Each driven wheel of a small robot turns on an axle in a bearing block, and the outer ball bearing, 26 mm outside, sits flush with the block's end face. Something must keep it in. The face is 56 × 45 mm, centred on the axle. Four M4 cap screws on a 35 mm circle, at 45 degrees to the face's edges, come through from this side and pull block and gearhead together; their heads are 7 mm across and 4 high. A 14 mm spacer turns with the axle through the middle, and a felt ring, 27 mm outside, must find a flat seat round it. The wheel hub turns 7 mm from the block's face. A sideways skid pushes the bearing outward with about 100 N. There are two wheels on each of 100 robots a year.

The room along the axle sets the thickness. Of the 7 mm between block and hub the screw heads take 4, so a 2 mm plate leaves 1 mm of running clearance, and a 3 mm plate would leave none.

I use a 40 mm square of DC01 steel, laser cut, tumbled and zinc plated. It stays inside the block's 45 mm face. The 21 mm bore covers the bearing's outer ring by 2.5 mm all round and leaves 3.5 mm round the turning spacer. The felt sits on the flat between this bore and the screw heads, which start at 14 mm radius.

Four 4.5 mm holes on the 35 mm circle let the gearhead's own screws clamp the plate, so it needs no fasteners of its own. They share the 100 N at 25 N each. The corners are rounded to 7 mm, and more than 5 mm of metal stays outside every hole.

The model, in build123d:

```python
"""Bearing retainer."""

import math
from build123d import *

ADD = Mode.ADD
CUT = Mode.SUBTRACT
FOOT = (Align.CENTER, Align.CENTER, Align.MIN)
Z = Vector(0, 0, 1)
PLAN = Plane.XY
CLEAR = {3: 3.4, 4: 4.5, 5: 5.5, 8: 9}  # clearance holes, ISO 273
GEAR_PCD = 35


def polar(radius, angle, centre=(0, 0)):
    return centre[0] + radius * math.cos(math.radians(angle)), centre[1] + radius * math.sin(math.radians(angle))


def facing(point, way, across=None):
    """A place whose z axis points that way."""
    return Location(Plane(origin=point, z_dir=way, x_dir=across))


def holes(d, points, way, depth):
    with Locations(*[facing(point, way) for point in points]):
        Cylinder(d / 2, depth, align=FOOT, mode=CUT)


def outline(corners, plane=Plane.XY):
    """A closed sketch through corners (u, v) or (u, v, corner radius)."""
    points, edges, ends = [Vector(c[0], c[1]) for c in corners], [], []
    for k, point in enumerate(points):
        back, on = (points[k - 1] - point).normalized(), (points[(k + 1) % len(points)] - point).normalized()
        radius, half = corners[k][2] if len(corners[k]) > 2 else 0, math.radians(back.get_angle(on)) / 2
        leg = radius / math.tan(half)
        ends.append((point + back * leg, radius and point + (back + on).normalized() * (radius / math.sin(half) - radius), point + on * leg))
    for k, (start, middle, end) in enumerate(ends):
        if middle:
            edges.append(Edge.make_three_point_arc(start, middle, end))
        if (ends[(k + 1) % len(ends)][0] - end).length > 1e-5:
            edges.append(Edge.make_line(end, ends[(k + 1) % len(ends)][0]))
    return plane * Face(Wire(edges))


def rectangle(u, v, radius=0):
    return [(u[0], v[0], radius), (u[1], v[0], radius), (u[1], v[1], radius), (u[0], v[1], radius)]


def prism(corners, plane, start, end, mode=ADD):
    extrude(outline(corners, plane.offset(start)), amount=end - start, dir=plane.z_dir, mode=mode)


def level(points, z):
    return [(x, y, z) for x, y in points]


GEAR_SCREWS = [polar(GEAR_PCD / 2, 45 + 90 * k) for k in range(4)]

with BuildPart() as retainer:
    prism(rectangle((-20, 20), (-20, 20), 7), PLAN, 0, 2)
    holes(21, [(0, 0, 0)], Z, 2)
    holes(CLEAR[4], level(GEAR_SCREWS, 0), Z, 2)

result = retainer.part
```
